Design the rear half of a suction fan's casing for a small robot vacuum. Datum: fan axis at the motor's front face; x sideways, y up, z toward the inlet, mm.
- Impeller: 46 across, z 3 to 16.1, up to 18,000 rpm, anticlockwise seen from the inlet.
- Motor: 28 can behind z 0, boss 8 across and 1.7 high, M3 screws at x ±8.5.
- Front cover: seats at z 17, x ±44, y −28.6 to 27.5; its bosses for 2.2 thread-forming screws, 5 across, reach back to z 8 at (−24, −23.5) and (24, 22).
- Air leaves to both sides, at x ±44, into one exhaust duct, which also spans the space behind the fan.
- Floor at y −29.1, roof at y 27.7.
- Two rubber grommets on upright posts at (±21, −20), z −7: neck 7, flanges 10, groove 2.4. They carry the fan, about 85 g, and must isolate its hum.
- A foam pad, 20 × 7, rests on the back at y 20.5.

60,000 a year; dusty air, parcel drops.

The exhaust duct takes the air at both sides, so the casing has two spirals and two outlets, half a turn apart. They open from 1.2 mm at their tongues to 3.3 and 4.5 mm, as far as roof and floor allow.

It is an ABS injection moulding, open toward the cover, so the whole scroll comes from one core without slides. The back is 2 mm thick and carries the motor, with an 8.1 mm hole that centres its boss. The scroll's walls are about 1.3 mm.

Two flat feet reach backward under the motor, 2.4 mm thick to suit the grommets' grooves. Their slots are 7 mm wide and open at the end, so the grommets slide in instead of being squeezed through a hole. No hard face may link fan and chassis either. The casing's top, at y 27.55, would pass only 0.15 mm under a roof at y 27.7, and moulding tolerances, about 0.2 mm on the casing's height and as much on the roof's, could close that gap and let the hum across. So the designer of the top shell, which forms the roof, is asked to relieve it by 0.4 mm over casing and cover, from x −45 to 45 and z −1 to 19. That leaves 0.55 mm, against 0.4 mm of tolerances.

The spiral curves away above the left foot. A back that ended with it would carry only about 4 mm of the foot's 12 mm width; beyond that only the boss's thin rib would touch it. The foot would have well under half the right one's strength, and a drop would twist it as well. So the 2 mm back runs on to x −27.5 between y −26.5 and −16. It carries the foot's whole width and joins it to the spiral and the screw boss, and the screw's hole passes through it.

The cover's screws enter from behind through two short bosses, tied to the scroll by ribs.

The model, in build123d, doesn't include the roof or its relief:

```python
"""Fan housing."""

import math
from build123d import *

DRAFT = 0.6
CLEAR_S = 2.4
BOSS_S = 5
RADIUS = 160
MOTOR_SCREW = 8.5
FAN_Z = 43.5
FAN_DEEP = 17
IMPELLER_D = 46
FAN_SCREWS, FAN_FOOT_X, FAN_FOOT_Z, FAN_FOOT_T, FAN_FOOT_OUT = [(-24, -23.5), (24, 22)], 21, 23.5, 2.4, 7
FAN_HALF = 44
GROMMET = (5, 7, 10)


def sin(angle):
    return math.sin(math.radians(angle))


def cos(angle):
    return math.cos(math.radians(angle))


def lean(height, angle=DRAFT):
    return abs(height) * math.tan(math.radians(angle))


def pairs(*points):
    """Each point and its twin across the middle plane."""
    return [(side * x, y) for x, y in points for side in (1, -1)]


def shape(points, corner=0):
    """A closed outline. A point of four numbers is reached by an arc through its last two."""
    legs = zip(points, [*points[1:], points[0]])
    face = Face(Wire([Edge.make_three_point_arc(a[:2], b[2:], b[:2]) if len(b) == 4 else Edge.make_line(a[:2], b) for a, b in legs]))
    return face.fillet_2d(corner, face.vertices()) if corner else face


def rect(x0, x1, y0, y1, corner=0):
    return shape([(x0, y0), (x1, y0), (x1, y1), (x0, y1)], corner)


def plate(width, length, corner=0, at=(0, 0)):
    return rect(at[0] - width / 2, at[0] + width / 2, at[1] - length / 2, at[1] + length / 2, corner)


def slot(start, end, width):
    with BuildSketch() as sketch:
        SlotCenterPoint((Vector(start) + Vector(end)) / 2, end, width)
    return sketch.face()


def bar(start, end, width):
    side = (Vector(end) - Vector(start)).normalized().rotate(Axis.Z, 90) * width / 2
    return shape([tuple(p)[:2] for p in (Vector(start) - side, Vector(end) - side, Vector(end) + side, Vector(start) + side)])


def both(*faces):
    return [*faces, *(face.mirror(Plane.YZ) for face in faces)]


def drafted(face, z0, z1, draft=DRAFT):
    """The face raised or sunk from z0, where it is widest, to z1."""
    face, rise = face if face.normal_at().Z > 0 else -face, (0, 0, abs(z1 - z0))
    solid = Solid.extrude_taper(face, rise, draft) if draft else Solid.extrude(face, rise)
    return Pos(0, 0, z0) * (solid if (solid.center().Z > 0) == (z1 > z0) else solid.mirror(Plane.XY))


def level_edges(solid, z):
    return solid.edges().filter_by(lambda edge: all(abs((edge @ t).Z - z) < 0.005 for t in (0, 0.4, 1)))


def blended(face, z0, z1, draft=DRAFT, end=0, root=0):
    """As drafted, with its edges at z1 rounded (end), and a fillet to the face that it stands on at z0 (root)."""
    solid = drafted(face, z0, z1, draft)
    if end:
        solid = solid.fillet(end, level_edges(solid, z1))
    if root:
        ground = drafted(plate(4 * RADIUS, 4 * RADIUS), z0, 2 * z0 - z1, 0)
        standing = solid + ground
        solid = standing.fillet(root, level_edges(standing, z0).filter_by(lambda edge: edge.length < 4 * RADIUS - 1)) - ground
    return solid


def pad(faces, z0, z1, draft=DRAFT, on=Plane.XY, mode=Mode.ADD, **radii):
    add([on.location * blended(face, z0, z1, draft, **radii) for face in (faces if isinstance(faces, list) else [faces])], mode=mode)


def pocket(faces, z0, z1, draft=DRAFT, on=Plane.XY, **radii):
    pad(faces, z0, z1, draft, on, Mode.SUBTRACT, **radii)


def posts(points, d, z0, z1, draft=DRAFT, on=Plane.XY, mode=Mode.ADD):
    high = abs(z1 - z0)
    feet = [Plane((*p, z0), z_dir=(0, 0, z1 - z0)) for p in points]
    add([on.location * (Solid.make_cone(d / 2, d / 2 - lean(high, draft), high, foot) if draft else Solid.make_cylinder(d / 2, high, foot)) for foot in feet], mode=mode)


def holes(points, d, z0, z1, draft=DRAFT, on=Plane.XY):
    posts(points, d, z0, z1, draft, on, Mode.SUBTRACT)


CENTRE = [(0, 0)]
ALONG_Y = Plane.XZ  # sketch in (x, z), depth -y


def scroll(grow, end):
    """Two spirals, which open from 1.2 at their tongues to 3.3 and 4.5, each with an outlet into the exhaust duct."""
    at = lambda r, a: ((r + grow) * cos(a), (r + grow) * sin(a))
    tongue = (IMPELLER_D / 2 + 0.3 + 0.65 * grow, 6 + grow)
    return shape([(end, -27.3 - grow), (end, tongue[1]), tongue, (*at(26.1, 90), *at(25.2, 50)), (-end, 26.1 + grow), (-end, -tongue[1]), (-tongue[0], -tongue[1]), (*at(27.3, 270), *at(25.8, 230))])


foot = FAN_FOOT_Z - FAN_Z
with BuildPart() as housing:
    pad(scroll(1.45, FAN_HALF), 0, FAN_DEEP)
    pad(rect(-27.5, 0, -26.5, -16), 0, 2)  # the back runs on past the spiral, to carry the whole left foot
    posts(FAN_SCREWS, BOSS_S + 0.4, 0, 8)
    pad([bar(p, (0.77 * p[0], 0.77 * p[1]), 1.6) for p in FAN_SCREWS], 0, 7)
    pocket(scroll(0.15, FAN_HALF + 2), FAN_DEEP, 2)
    pad(both(plate(GROMMET[2] + 2, FAN_FOOT_T + 0.14, 0, (FAN_FOOT_X, foot + FAN_FOOT_T / 2))), 0.5, -FAN_FOOT_OUT - 4.5)
    pocket(both(slot((FAN_FOOT_X, -FAN_FOOT_OUT), (FAN_FOOT_X, -20), GROMMET[1])), -foot - 3, -foot + 1, 0, ALONG_Y)  # the grommets slide in
    holes(FAN_SCREWS, CLEAR_S + 0.1, 8, 0)
    holes(CENTRE, 8.1, 2, 0, 0)
    holes(pairs((MOTOR_SCREW, 0)), 3.2, 2, 0, 0)

result = housing.part
```
